- Swings the right end of a mop tray from a robot's top to the floor, through a slit in its flank.
- Datum, with the tray stowed: floor under the robot's centre; x right, y ahead, z up, in mm. Pairs are (y, z).
- Front pivot: a 3 mm pin at (33, 30.5), fast in a rocker whose boss ends at x 147.45. The pin's head, 5.5 across and 0.6 high, is outboard and must stay inside the slit.
- Steering: a 6 mm roller moves along this arm on a straight line from (−27.6, 75.7) to (0, 47). Its flange, 7.6 across, ends at x 149.5; a rod lies inboard of x 148.6.
- Tray hinge: a 2.5 mm pin at (−62.5, 83.5), fast in this part. The tray's ear fills x 146.1 to 148.9 and needs an upper stop.
- A hinge spring leans on the arm inboard of the ear with 65 N·mm. Its leg, of 0.9 mm wire, lies at x 145.3 and rises ahead at 55°; its centre line passes 2.15 below and ahead of the hinge's axis.
- Slit: x 144.8 to 152.3; above z 84.5 the top cover's edge overhangs it to x 148.2, ahead of y −55. Behind y −32 there is room to x 156.5, between z 78 and 87, but from y −55 to −65 the robot's round side draws in from x 157.4 to 153.9. Above z 78, from y −60 to −56, there is also room inboard to x 142.2.
- On its way the hinge end rises, passes behind the flank and comes in again under it. Lowered, the hinge is 5.1 above the floor; there, behind y −45 and below z 29, is room to x 156.2. A stalled drive loads it with up to 30 N.
- Wet; 300,000 a year.

This arm is a thin blade ahead and a stout hinge behind, with a stop and a spring seat. Cast in zinc it is one piece, and paint keeps water off.

The blade is 2.5 mm thick and leaves 0.6 mm to the slit's outer wall. The roller's track is a slot 6.15 mm wide, about 1 mm longer than the travel at each end, with a shallow step for the flange, so the roller can't fall out.

Behind the slit's narrow part the arm thickens outboard to x 155.9, which gives the tray's pin a long seat in a 2.47 mm hole. The end is a round knuckle of radius 2.9, so 2 mm of air stays under it when the pad is down.

A lug reaches inboard over the ear as its stop, and runs on to x 143 to take the spring's leg. The weakest place is the pair of 2.5 mm rails beside the slot. With 30 N at the hinge the roller, halfway along the slot, bears on one of them with 30 × 105 / 55 = 57 N. Held at both ends, this rail bends at about 57 × 41.5 / 8 / 2.3 = 130 MPa, and the bending of the whole arm adds about 20. That makes 150 MPa, two thirds of zinc's yield, so this is to be tested.

The part in FreeCAD (millimetres):

```python
"""Pad arm right."""

import math

import FreeCAD as App
import Part
from FreeCAD import Vector

SLIGHT = 0.6
TOP = 87
SHELF1 = 78
CRANK = (-41.5, 48.5)
CRANK_R = 30.5
CRANK_START = 63
ARM_PIVOT = (33, 30.5)
ARM_SLOT = (134, -40.5, 1)
PIN_D = 3
CAM_ROLLER_D = 6
ROLLER_FLANGE = 0.85
ROD_X = (147.4, 148.6)
PAD_ARM_X = (149.2, 151.7)
BAR_X = 155.9
TRAY_HINGE = (-62.5, 83.5)
KNUCKLE_R = 2.9
EAR_X = (146.1, 148.9)
COIL_WIRE = 0.9
COIL_R = 2.15
COIL_LEG_ANGLE = 55
LEG_SEAT_X = 143


def polar(r, angle, centre=(0, 0)):
    return centre[0] + r * math.cos(math.radians(angle)), centre[1] + r * math.sin(math.radians(angle))


def heading(a, b):
    return math.degrees(math.atan2(b[1] - a[1], b[0] - a[0]))


CRANK_PEG = polar(CRANK_R, CRANK_START, CRANK)


def outline(x, points):
    """The edges at x through (y, z) corners; (y, z, r) is a corner rounded by r, (y, z, "arc") the middle of an arc."""
    path = []
    for before, p, after in zip(points[-1:] + points[:-1], points, points[1:] + points[:1]):
        here = Vector(x, p[0], p[1])
        if len(p) > 2 and p[2] != "arc":
            u, v = ((Vector(x, q[0], q[1]) - here).normalize() for q in (before, after))
            half = u.getAngle(v) / 2
            back, crown = p[2] / math.tan(half), p[2] / math.sin(half) - p[2]
            path += [(here + u * back, False), (here + (u + v).normalize() * crown, True), (here + v * back, False)]
        else:
            path.append((here, len(p) > 2))
    edges = []
    for k, (a, middle) in enumerate(path):
        (b, bent), (c, _) = path[(k + 1) % len(path)], path[(k + 2) % len(path)]
        if not middle and (b - a).Length > 1e-6:
            edges.append(Part.Arc(a, b, c).toShape() if bent else Part.LineSegment(a, b).toShape())
    return edges


def hull(*circles):
    """The belt round (centre, radius) pairs that are listed anticlockwise."""
    leave = [heading(a, b) - math.degrees(math.acos((ra - rb) / math.dist(a, b)))
             for (a, ra), (b, rb) in zip(circles, circles[1:] + circles[:1])]
    points = []
    for (centre, r), start, end in zip(circles, leave[-1:] + leave[:-1], leave):
        points += [polar(r, start, centre),
                   (*polar(r, start + (end - start) % 360 / 2, centre), "arc"),
                   polar(r, end, centre)]
    return points


def slot(a, b, width):
    return hull((a, width / 2), (b, width / 2))


def inset(points, d):
    """Anticlockwise corners with every side moved inwards by d."""
    moved = []
    for before, p, after in zip(points[-1:] + points[:-1], points, points[1:] + points[:1]):
        a, b = math.radians(heading(before, p) + 90), math.radians(heading(p, after) + 90)
        k = d / (1 + math.cos(a - b))
        moved.append((p[0] + k * (math.cos(a) + math.cos(b)),
                      p[1] + k * (math.sin(a) + math.sin(b)),
                      *[r - d for r in p[2:]]))
    return moved


def prism(points, start, end):
    return Part.Face(Part.Wire(outline(start, points))).extrude(Vector(end - start, 0, 0))


def narrowing(end):
    """How far the slight draft brings the sides in over a length."""
    return abs(end) * math.tan(math.radians(SLIGHT))


def drafted(points, narrowed, start, end):
    """The solid from one outline at start to its narrowed copy at end."""
    near, far = outline(start, points), outline(end, narrowed)
    faces = [Part.Face(Part.Wire(near)), Part.Face(Part.Wire(far))]
    for a, b in zip(near, far):
        a0, a1 = a.valueAt(a.FirstParameter), a.valueAt(a.LastParameter)
        b0, b1 = b.valueAt(b.FirstParameter), b.valueAt(b.LastParameter)
        if isinstance(a.Curve, Part.Circle):
            side = Part.LineSegment(a0, b0).toShape()
            turn = math.degrees(a.LastParameter - a.FirstParameter)
            faces.append(side.revolve(a.Curve.Center, a.Curve.Axis, turn))
        else:
            faces.append(Part.Face(Part.makePolygon([a0, a1, b1, b0, a0])))
    return Part.makeSolid(Part.makeShell(faces))


def rod(d, at, start, end):
    low, high = min(start, end), max(start, end)
    return Part.makeCylinder(d / 2, high - low, Vector(low, at[0], at[1]), Vector(1, 0, 0))


EYE = PIN_D + 0.1
HUB_X, PIN_HEAD = (ROD_X[0] + 0.1, PAD_ARM_X[1] - 0.8), (5.5, 0.6)  # the arm's eye on the rocker


def at_hinge(ahead, up):
    return TRAY_HINGE[0] + ahead, TRAY_HINGE[1] + up


def on_leg(along, aside=0):
    """A place beside the leg by which the hinge spring bears on the arm."""
    return polar(along, COIL_LEG_ANGLE, polar(COIL_R + aside, COIL_LEG_ANGLE - 90, TRAY_HINGE))


def arm_bar(d=0):
    """The arm's level end, from the kink to the round knuckle that keeps 2 clear of the floor, drawn in by d."""
    kink, r = (-33, TOP - 0.1), KNUCKLE_R
    bend, crest, heel = (-56, kink[1]), at_hinge(0, r), polar(r, 255, TRAY_HINGE)
    corner = (-53, SHELF1 + 0.05, 3)
    low, high, _, _, _, corner_in = inset([(kink[0] - 3, SHELF1 + 0.05), (*kink, 1), bend, crest, heel, corner], d)
    # the knuckle's ends keep their angles, so that its side is a true cone
    r -= d / math.cos(math.radians(345 - heading(heel, corner)))
    crest_in = at_hinge(0, r)
    run = (bend[0] - crest[0]) / (bend[1] - crest[1])
    bend_in = (crest_in[0] + (kink[1] - d - crest_in[1]) * run, kink[1] - d)
    return [low, high, bend_in, crest_in, (*at_hinge(-r, 0), "arc"), polar(r, 255, TRAY_HINGE), corner_in]


def arm_blade(start, end):
    low, high = (polar(reach, ARM_SLOT[0], CRANK_PEG) for reach in ARM_SLOT[1:])
    r = CAM_ROLLER_D / 2 + 2.6
    neck = [polar(r, ARM_SLOT[0] - 90, high), (-32.6, TOP - 1.4), (-44, TOP - 1.4),
            (-44, SHELF1 + 0.05), (-38, SHELF1 + 0.05), polar(r, ARM_SLOT[0] + 90, high)]
    parts = [prism(p, start, end) for p in (slot(low, high, 2 * r), hull((low, r), (ARM_PIVOT, 4.2)), neck, arm_bar())]
    return parts[0].multiFuse(parts[1:]).removeSplitter(), (low, high)


def make_pad_arm_right():
    """One bent casting: the slotted blade in the slit, the bar in the flank's notch, and the lug that the tray's ear stops against."""
    x0, x1 = PAD_ARM_X
    blade, track = arm_blade(x0, x1)
    lug = [at_hinge(3.3, 0.5), at_hinge(6, 0.5), at_hinge(6, 3.3), at_hinge(3.3, 3.3)]
    seat = [on_leg(2.6, COIL_WIRE / 2), at_hinge(5.8, 0.64), at_hinge(5.8, 2.1), on_leg(4.4, COIL_WIRE / 2)]

    bar = drafted(arm_bar(), arm_bar(narrowing(BAR_X - x1)), x1, BAR_X)
    z = SHELF1 - 1
    corner = Part.Face(Part.makePolygon([
        Vector(BAR_X + 1, -55, z), Vector(BAR_X - 3.4, -67, z), Vector(BAR_X + 1, -67, z), Vector(BAR_X + 1, -55, z),
    ])).extrude(Vector(0, 0, TOP + 1 - z))
    bar = bar.cut(corner)

    arm = blade.multiFuse([
        bar,
        rod(8, ARM_PIVOT, x0, HUB_X[0]),
        rod(5, TRAY_HINGE, x0, EAR_X[1] + 0.1),
        drafted(lug, inset(lug, narrowing(x0 - EAR_X[0])), x0, EAR_X[0]),
        drafted(seat, inset(seat, narrowing(EAR_X[0] - LEG_SEAT_X)), EAR_X[0], LEG_SEAT_X),  # takes the spring's leg
    ]).removeSplitter()

    for tool in (
        prism(slot(*track, CAM_ROLLER_D + 0.15), x0, x1),
        prism(slot(*track, CAM_ROLLER_D + 2), x0, ROD_X[1] + ROLLER_FLANGE + 0.15),
        rod(EYE, ARM_PIVOT, HUB_X[0], x1),
        rod(PIN_HEAD[0] + 0.3, ARM_PIVOT, HUB_X[1], x1),
        rod(2.47, TRAY_HINGE, EAR_X[1], BAR_X),
    ):
        arm = arm.cut(tool)
    return arm.removeSplitter()


result = make_pad_arm_right()
Part.show(result)
```
